The motor housing at the wrist of a seabed arm is opened from the rear for service. Its closure is what you design.

- The housing is stainless, Ø50 outside. From its rear face inward it has a Ø47.5 smooth seat, 10.5 mm deep, then an M47 × 1 thread to 18.5 mm.
- The motor's tail with its leads fills Ø37 and ends 1 mm short of the rear face.
- It must seal against sea water at 50 m (0.5 MPa) and open after months of salt, with a hand tool that needs no projecting grips.
- It must not seize in the stainless thread.
- Weight counts, as the wrist hangs far out on the arm.
- Annual need: 30.

A stainless cap could gall in the fine stainless thread, and aluminium would corrode where it meets wet stainless. Acetal does neither and is light, so the cap is turned from acetal bar.

The floor is 5 mm thick. At 0.5 MPa over a 19 mm radius, clamped at its edge, it sees 0.75 × 0.5 × (19 / 5)² = 5.4 MPa. It bends by little more than 0.1 mm even if its edge gives freely, so it stays off the motor's tail.

The spigot is 18 mm long. Two O-ring grooves come first, in the smooth seat, and squeeze 2 mm cord by 17%. The thread follows behind them, on the dry side. The Ø38 bore clears the tail and its leads, and leaves 3.1 mm under the grooves.

Four blind Ø3 holes on a 28 mm circle take a pin spanner, so nothing projects. They stop halfway through the floor.

The model, in CadQuery:

```python
"""Wrist cap."""

import cadquery as cq

LEAD_IN = 0.5  # chamfer on bores, spigots and shaft ends
SLIP = 0.1  # play of a spigot or a welded stalk
RELIEF_WIDTH, RELIEF_DEPTH = 2, 0.8
# a sealed spigot: thread length, seat over thread diameter, groove places
SPIGOT_THREAD, SPIGOT_STEP, SPIGOT_FIRST, SPIGOT_PITCH = 6, 0.5, 1.3, 4.4
O_RING_WIDTH, O_RING_DEPTH = 2.65, 1.65  # squeezed 17 %
RINGS = 2

D = 50
SEAT = 47.5
CAP = 5
CAP_BORE = 38
SPANNER = (3, 28)  # hole diameter, circle diameter

land = 1.2 + RINGS * SPIGOT_PITCH
thread = SEAT - SPIGOT_STEP
neck = thread - 2 * RELIEF_DEPTH

cap = (
    cq.Workplane("XY", origin=(0, 0, -CAP))
    .circle(D / 2).extrude(CAP)
    .faces("<Z").edges().chamfer(1.2)
    .faces(">Z").edges().chamfer(0.3)
    .faces(">Z").workplane().circle((SEAT - SLIP) / 2).circle(CAP_BORE / 2).extrude(land)
    .faces(">Z").workplane().circle(neck / 2).circle(CAP_BORE / 2).extrude(RELIEF_WIDTH)
    .faces(">Z").workplane().circle(thread / 2).circle(CAP_BORE / 2).extrude(SPIGOT_THREAD)
    .faces(">Z").edges().chamfer(LEAD_IN)
)

# Where the O-ring grooves of a spigot begin, from its shoulder.
for start in [SPIGOT_FIRST + k * SPIGOT_PITCH for k in range(RINGS)]:
    groove = (
        cq.Workplane("XY", origin=(0, 0, start))
        .circle(SEAT / 2).circle(SEAT / 2 - O_RING_DEPTH)
        .extrude(O_RING_WIDTH)
    )
    cap = cap.cut(groove)

pin_holes = (
    cq.Workplane("XY", origin=(0, 0, -CAP))
    .polarArray(SPANNER[1] / 2, 45, 360, 4)
    .circle(SPANNER[0] / 2)
    .extrude(CAP / 2)
)
cap = cap.cut(pin_holes)  # for a pin spanner

result = cap
```
